Under the outward side of each end coil of a three-limb transformer, four of the coil's ten block columns need a footing, at 18° and 54° to each side of the line along the core; screws press the coil down with up to 72 kN, so these four pass on 29 kN. The footing stands on the top flanges of two beams, which begin 145 mm and end 232 mm to each side of the limb's axis, and carries the coil's bottom ring, 596 mm across, 60 mm higher; between the beams there is nothing beneath it. It must clear the core, which lies within 140 mm of the axis, and keep open the ring's 50 mm oil holes, centred at 235 mm radius midway between columns, and at 120 transformers a year 240 are needed.

The two middle columns come down between the beams, where nothing lies beneath them. One piece therefore bridges from beam to beam and takes all four columns.

It is routed from 60 mm densified wood, which fills the height from flange to ring. The outline reaches the outer edges of both flanges, 232 mm from the axis, and its slanting corners stay inside the ring's circle. A 150 mm radius clears the core by 10 mm.

Three oil holes of the ring lie over the piece, so it has 50 mm openings in line with them. The middle one breaks through the outer edge.

That opening leaves the weakest section, 60 mm wide and 60 mm deep. Each middle column brings 7.2 kN some 75 mm inside the beam's edge, so the bending stress is 7,200 × 75 / (60 × 60² / 6) = 15 MPa.

CAD program (FreeCAD, mm):

```python
"""End support. Bridges the ends of the lower beams under four block columns of an outer coil, and lets the oil through."""

import FreeCAD as App
import Part
from FreeCAD import Vector

BEAM_H = 185
FLANGE_X = 232
BEAM_Z = 55
PRESS_OFF = 143  # pressing screws to each side of a limb
COIL_Z = 318
COLUMNS = range(0, 360, 36)  # of blocks round a coil
BOTTOM_RING_T = 18
OIL_HOLE, OIL_HOLE_R = 50, 235
SUPPORT = (70, 80, COIL_Z - BOTTOM_RING_T - BEAM_Z - BEAM_H)
END_SUPPORT = ((FLANGE_X, PRESS_OFF - SUPPORT[1] / 2), (FLANGE_X, 160), (155, 250))  # corners of one half, from the limb's axis
END_SUPPORT_EYE = 150


def oil_holes():
    hole = Part.makeCylinder(OIL_HOLE / 2, SUPPORT[2], Vector(OIL_HOLE_R, 0, 0))
    return [hole.rotated(Vector(0, 0, 0), Vector(0, 0, 1), a + COLUMNS.step / 2) for a in COLUMNS]


corners = [Vector(x, y, 0) for x, y in END_SUPPORT]
corners += [Vector(-x, y, 0) for x, y in END_SUPPORT[::-1]]
plate = Part.Face(Part.makePolygon(corners + corners[:1])).extrude(Vector(0, 0, SUPPORT[2]))
eye = Part.makeCylinder(END_SUPPORT_EYE, SUPPORT[2])

result = plate.cut([eye] + oil_holes()).removeSplitter()
Part.show(result)
```
